- One of the supports on which a parked robot tool hangs; it is expected to wear and be changed.
- Datum: midpoint between its two M3 threads, 8 apart, at the top face of a 6 mm fork prong.
- Pocket in the prong: 15 long, 3 deep, back wall 3.8 behind the datum with R3 corners. The prong ends 5.5 in front.
- Countersunk M3×6 screws, cone Ø6.3; nothing may stand above the top face.
- Tool: flat side 11.5 in front, with a ledge 2.5 proud of it whose underside is 1.7 below the top. Under the ledge is a slot 4.0 high; it ends 4.7 from the parked centre.
- In that side a sprung Ø2.4 ball stands 0.7 proud, on the parked centre. It must hold the tool lightly after an 8 mm slide.
- Load: 21 N, at worst all on one support. Tilt play at most 0.25 mm.
- 600 a year.

A dry sliding support that is replaced in service suits acetal. At 600 a year it is milled from stock.

The body is 14.8 mm long and 3 mm thick, with 0.1 mm of play in its pocket. In front of the prong it is 6 mm deep, so a step faces the prong's edge, with 0.1 mm of play. From there a lug 8 mm long reaches under the ledge and stops 0.2 mm short of the tool's side.

The lug is 3.8 mm high, which leaves 0.2 mm in the slot. Its rounded ends help it in. With all 21 N on it, 4.55 mm from the step, the 3 mm section there sees 96 / 22.2 = 4 MPa.

Ramps at both ends rise 1 mm and press the ball in. A notch 0.4 mm deep between them lets it out again and holds the tool.

The countersinks are Ø6.6, so the screw heads lie 0.15 mm deep. They come within 0.1 mm of the tab's ends; that thin rim carries no load.

The part in FreeCAD (millimetres):

```python
"""Tab left."""

import math

import FreeCAD as App
import Part
from FreeCAD import Vector

CLEAR = {3: 3.4, 5: 5.5, 6: 6.6}  # clearance holes
FOOT_FLATS = 58
LEDGE_H = 1.7
LUG_H = 3.8
FORK_T = 6
FORK_SLOT = 70
TAB_Y, TAB_L, TAB_T, TAB_BACK, TAB_CORNER, TAB_PLAY = 40.5, 14.8, 3, 3.7, 3, 0.1
TAB_SCREW_PITCH = {1: 7, -1: 8}  # differs by prong
TAB_FRONT, TAB_SINK_D = 32.7 - TAB_Y, 6.6
TAB_SHOULDER = FORK_SLOT / 2 - TAB_Y
LUG_L, LUG_FACE, LUG_RAMP = 8, FOOT_FLATS / 2 + 0.2 - TAB_Y, (1.8, 1)
LUG_NOTCH_R, LUG_NOTCH_H = 2.2, 0.4


def tab_outline():
    half, r = TAB_L / 2, TAB_CORNER
    x, y = half - r, TAB_BACK - r  # centre of the right corner
    d = r * math.sqrt(0.5)
    front_left, front_right = Vector(-half, TAB_FRONT, 0), Vector(half, TAB_FRONT, 0)
    right, back_right = Vector(half, y, 0), Vector(x, TAB_BACK, 0)
    back_left, left = Vector(-x, TAB_BACK, 0), Vector(-half, y, 0)
    edges = [
        Part.LineSegment(front_left, front_right),
        Part.LineSegment(front_right, right),
        Part.Arc(right, Vector(x + d, y + d, 0), back_right),
        Part.LineSegment(back_right, back_left),
        Part.Arc(back_left, Vector(-x - d, y + d, 0), left),
        Part.LineSegment(left, front_left),
    ]
    return Part.Face(Part.Wire([e.toShape() for e in edges]))


def lug_outline():
    """Two ramps lift the ball, and the notch between them holds it."""
    half, (run, rise) = LUG_L / 2, LUG_RAMP
    # the ramps run on past the sides, which lug_front() trims
    points = [
        (-half - run, TAB_FRONT),
        (-half - run, LUG_FACE + 2 * rise),
        (run - half, LUG_FACE),
        (half - run, LUG_FACE),
        (half + run, LUG_FACE + 2 * rise),
        (half + run, TAB_FRONT),
    ]
    points.append(points[0])
    lug = Part.Face(Part.makePolygon([Vector(x, y, 0) for x, y in points]))
    notch = Part.makeCircle(LUG_NOTCH_R, Vector(0, LUG_FACE + LUG_NOTCH_H - LUG_NOTCH_R, 0))
    return lug.cut(Part.Face(Part.Wire(notch)))


def lug_front():
    """The lug seen from the slot, in (x, z)."""
    r = LUG_H / 2
    x, z = LUG_L / 2 - r, -LEDGE_H - r
    top_left, top_right = Vector(-x, 0, z + r), Vector(x, 0, z + r)
    low_left, low_right = Vector(-x, 0, z - r), Vector(x, 0, z - r)
    edges = [
        Part.LineSegment(top_left, top_right),
        Part.Arc(top_right, Vector(x + r, 0, z), low_right),
        Part.LineSegment(low_right, low_left),
        Part.Arc(low_left, Vector(-x - r, 0, z), top_left),
    ]
    return Part.Face(Part.Wire([e.toShape() for e in edges]))


side = -1

lug = lug_outline().extrude(Vector(0, 0, -FORK_T))
lug = lug.common(lug_front().extrude(Vector(0, -TAB_L, 0)))
tab = tab_outline().extrude(Vector(0, 0, -FORK_T)).fuse(lug).removeSplitter()

# the step that lies on the prong
step = Part.makeBox(2 * TAB_L, TAB_L, FORK_T, Vector(-TAB_L, TAB_SHOULDER - TAB_PLAY, -TAB_T - FORK_T))
tab = tab.cut(step)

hole_r, sink_r = CLEAR[3] / 2, TAB_SINK_D / 2
sink_h = sink_r - hole_r  # 90 degree countersink
for x in (-TAB_SCREW_PITCH[side] / 2, TAB_SCREW_PITCH[side] / 2):
    hole = Part.makeCylinder(hole_r, FORK_T, Vector(x, 0, -FORK_T))
    sink = Part.makeCone(hole_r, sink_r, sink_h, Vector(x, 0, -sink_h))
    tab = tab.cut(hole.fuse(sink))

result = tab.removeSplitter()
Part.show(result)
```
